A 44 mm cable harness arches over a moving lever at the elbow of a robot arm. It needs a support that carries its clamp.

Positions are from the lever's pivot axis, x and y in the plane of its flat front face.
- M6 threads in that face at (-216, 259) and (-188, 245), 12 mm deep.
- The harness crosses the lever square to the face, with its axis at (-116, 307). The clamp's middle is 34 mm behind the face.
- The clamp's base, 50 mm along the harness by 24 mm, lies 34 mm from the harness axis on the side away from the pivot. It takes two M6 screws, 36 mm apart along the harness.
- At x = -150 the lever's upper edge is at y = 239.
- A round cap of 80 mm stands on the face at (-275, 250).
- The harness tugs with up to 150 N in any direction.
- One per robot, 200 a year.

The clamp's seat stands square to the face it is fixed to, so an angle of bent sheet is the direct answer: 3 mm mild steel, laser-cut, bent once and powder coated.

The flat leg lies on the lever's face with two 6.6 mm holes. It stops at x = -228, 7 mm short of the cap, and climbs to y = 342. There the second leg turns back over the lever, 70 mm wide and 33 mm above its edge. It reaches 66 mm behind the face, so the whole clamp base rests on it.

The worst tug pulls the harness forward and up at a slant. The clamp's middle is 88 mm from the line of the two screws and 36 mm behind the middle of the sheet, so the lever is √(88² + 36²) = 95 mm. At that line the flat leg is 62 mm wide, or 49 without the holes: 150 × 95 = 14,250 N mm on 49 × 3² / 6 = 74 mm³ gives about 193 MPa, under the steel's 235. The clamp's two holes are 8.7 mm for self-clinching M6 nuts, so its screws go in from one side and nobody has to hold a nut behind the leg.

CAD program (CadQuery, mm):

```python
"""Rocker bracket. The rocker is the lever: its pivot axis is x = y = 0, its front face is z = 265, and -z leads behind it."""

import cadquery as cq

CLEAR = {3: 3.4, 4: 4.5, 5: 5.5, 6: 6.6, 8: 9, 10: 11, 12: 13.5, 16: 17.5, 20: 22}
DOWN = cq.Vector(0, 0, -1)
EAST = cq.Vector(1, 0, 0)

CLINCH = {4: (5.4, 7.9, 2), 6: (8.7, 11, 4)}  # shank, body and height of a self-clinching nut
BRACKET_SCREWS, BRACKET_X, BRACKET_SPAN, BRACKET_T, BRACKET_REACH = [(-216, 259), (-188, 245)], -150, (272, 342), 3, 66
BRACKET = [(-228, 251), (-190, 231), (-156, 243), (-156, 342), (-184, 342), (-204, 288), (-228, 284)]
HOLDER_SCREWS = [(-18, 0), (18, 0)]
ROCKER_W = (205, 265)
bracket_holder = cq.Plane(origin=(BRACKET_X, sum(BRACKET_SPAN) / 2, ROCKER_W[1] - 34), xDir=DOWN, normal=EAST)
bracket_holes = (
    cq.Workplane(bracket_holder)
    .pushPoints(HOLDER_SCREWS)
    .circle(CLINCH[6][0] / 2)
    .extrude(-(BRACKET_T + 1))
)

face, bend = ROCKER_W[1] + BRACKET_T, BRACKET_X - 2 * BRACKET_T
plate = (
    cq.Workplane("XY", origin=(0, 0, ROCKER_W[1]))
    .polyline(BRACKET)
    .close()
    .pushPoints(BRACKET_SCREWS)
    .circle(CLEAR[6] / 2)
    .extrude(BRACKET_T)
)
flange = (
    cq.Workplane("XZ", origin=(0, BRACKET_SPAN[1], 0))
    .moveTo(BRACKET_X, ROCKER_W[1] - BRACKET_REACH)
    .lineTo(BRACKET_X, face - 2 * BRACKET_T)
    .tangentArcPoint((bend, face), relative=False)
    .lineTo(bend - 1, face)
    .lineTo(bend - 1, face - BRACKET_T)
    .lineTo(bend, face - BRACKET_T)
    .tangentArcPoint((BRACKET_X - BRACKET_T, face - 2 * BRACKET_T), relative=False)
    .lineTo(BRACKET_X - BRACKET_T, ROCKER_W[1] - BRACKET_REACH)
    .close()
    .extrude(BRACKET_SPAN[1] - BRACKET_SPAN[0])
)
bracket = plate.union(flange).cut(bracket_holes)

result = bracket
```
